At the knee of a walker's leg, two side plates have to be kept apart on a 10.1 mm pin. Design the piece between them.

On the pin's axis the plates' inner faces are 13.8 mm apart. They aren't parallel: each leans in by 3° toward the foot. The eyes round the pin are 14.5 mm across, and nothing of this piece should stand out beyond them.

The joint turns with every step, and only light side forces reach the piece. It's put in by hand, often by students, so it must not matter which way round it goes. We need 120 a year, as cheaply as possible.

A sleeve with slanted ends would match the plates, but it would fit in only one position and jam if it turned. I keep the ends square, so it can go in either way and is free to turn on the pin.

The length then follows from the tightest place, the rim on the side toward the foot. There, 7.25 mm from the axis, each plate has come in by 0.38 mm, which leaves 13.04 mm. I make the sleeve 12.8 mm long, with about 0.1 mm of play at each end.

Outside it is 14.5 mm, flush with the eyes, to meet the plates as far out as allowed. The bore is 10.5 mm, 0.4 mm over the pin, with a small bevel at both ends that helps the pin in. That leaves a 2 mm wall. It is printed in PLA standing on one end, which keeps the bore round and needs no support.

The part in FreeCAD (millimetres):

```python
"""Large spacer."""

from math import radians, tan

import FreeCAD as App
import Part
from FreeCAD import Vector

HOLE_D = 10.5
END_PLAY = 0.1
EDGE = 0.4
EYE_R = 7.25
KNEE_GAP, SKEW = 6.9, 3


def half_gap(x):
    """Half the room between the outer link plates, x from the knee."""
    return KNEE_GAP - x * tan(radians(SKEW))


LARGE_SPACER_L = round(2 * (half_gap(EYE_R) - END_PLAY), 1)


def rims(part, *heights):
    """The edges that lie level at these heights."""
    return [e for e in part.Edges if any(all(abs(p.z - z) < 1e-4 for p in e.discretize(4)) for z in heights)]


def bore_rims(part, diameter, *heights):
    return [e for e in rims(part, *heights) if isinstance(e.Curve, Part.Circle) and abs(2 * e.Curve.Radius - diameter) < 1e-4]


def ring(bore, outside, width):
    return Part.makeCylinder(outside / 2, width).cut(Part.makeCylinder(bore / 2, width))


length = LARGE_SPACER_L

sleeve = ring(HOLE_D, 2 * EYE_R, length)
sleeve = sleeve.makeChamfer(EDGE, bore_rims(sleeve, HOLE_D, 0, length))

result = sleeve
Part.show(result)
```
